Each arm of a folding cargo drone takes its leads through an open cable way in a hinge block. This part shuts that way against rain.

Datum: centre of the block's inner face, which is 52 mm wide and 54 mm high between two plates.
- The cable way is 33 wide and 45 high, centred 1.5 mm up. Over the middle 28 mm of height it widens to 42.
- Two 4 mm leads pass 4 mm to either side of centre, 4 mm up. A 2.5 mm lead passes on the centreline, 1 mm down.
- The leads slide a little when the arm folds.
- They are threaded with a plug of 15.5 x 8.4 mm already fitted.
- 900 a year.

The part has to cover an odd-shaped opening and still let a plug through that is bigger than the leads. Soft foam does both, and a steel-rule die cuts the outline, the slit and the lead holes in one stroke.

The pad is 51 x 54 mm, so it fills the height between the plates and laps the cable way by at least 3 mm all round for sticking down. It is 3 mm thick.

A level slit 22 mm long, 4 mm above centre, has a 3.5 mm hole on it for each outer lead. An upright cut joins it to a 2 mm hole for the middle lead, 1 mm below centre. Each hole is 0.5 mm smaller than its lead, so the foam closes on the lead and still lets it slide. A single round hole of 13 mm would take all three leads, but they would fill only 30 of its 133 mm², and about 103 mm² would stay open to the rain.

The plug measures about 48 mm round and the slit opens to 44 mm, so the foam stretches by under a tenth as the plug goes through. The fitter then slides each lead along the cuts into its own hole. The slit and the upright cut take no foam away; the model draws them 0.2 mm wide.

The model, in FreeCAD:

```python
"""Block seal. Shuts the hinge block's cable way round the leads."""

import FreeCAD as App
import Part
from FreeCAD import Vector

PLATE = 3
HINGE_Z = 801
BLOCK_W = 52
HUB_Z = 787
HUB_GAP = 54
FLOOR_Z = HUB_Z + PLATE
SEAL_SIZE, SEAL_SLIT, SEAL_CUT = (BLOCK_W - 1, HUB_GAP, 3), 22, 0.2  # the slit stretches over the arm's plug; a knife cut has no width, but is drawn with a little
OUTER_HOLE, MIDDLE_HOLE = 3.5, 2  # 0.5 smaller than the leads, so that the foam closes on them
OUTER_X, OUTER_Z, MIDDLE_Z = 4, 20, 15  # the leads, measured from the fold pin
OUTER_Y, MIDDLE_Y = [z + HINGE_Z - FLOOR_Z - HUB_GAP / 2 for z in (OUTER_Z, MIDDLE_Z)]

width, depth, height = SEAL_SIZE
seal = Part.makeBox(width, depth, height, Vector(-width / 2, -depth / 2, 0))
seal = seal.makeFillet(2, [e for e in seal.Edges if e.BoundBox.ZLength > height / 2])

# the slit, and the upright cut down to the middle lead
slit = Part.makeBox(SEAL_SLIT, SEAL_CUT, height, Vector(-SEAL_SLIT / 2, OUTER_Y - SEAL_CUT / 2, 0))
upright = Part.makeBox(SEAL_CUT, OUTER_Y - MIDDLE_Y, height, Vector(-SEAL_CUT / 2, MIDDLE_Y, 0))
seal = seal.cut(slit).cut(upright)

for x in (-OUTER_X, OUTER_X):
    seal = seal.cut(Part.makeCylinder(OUTER_HOLE / 2, height, Vector(x, OUTER_Y, 0)))

middle = Part.makeCylinder(MIDDLE_HOLE / 2, height, Vector(0, MIDDLE_Y, 0))
middle.rotate(Vector(0, MIDDLE_Y, 0), Vector(0, 0, 1), 90)  # the seam falls in the upright cut
seal = seal.cut(middle)

result = seal.removeSplitter()
Part.show(result)
```
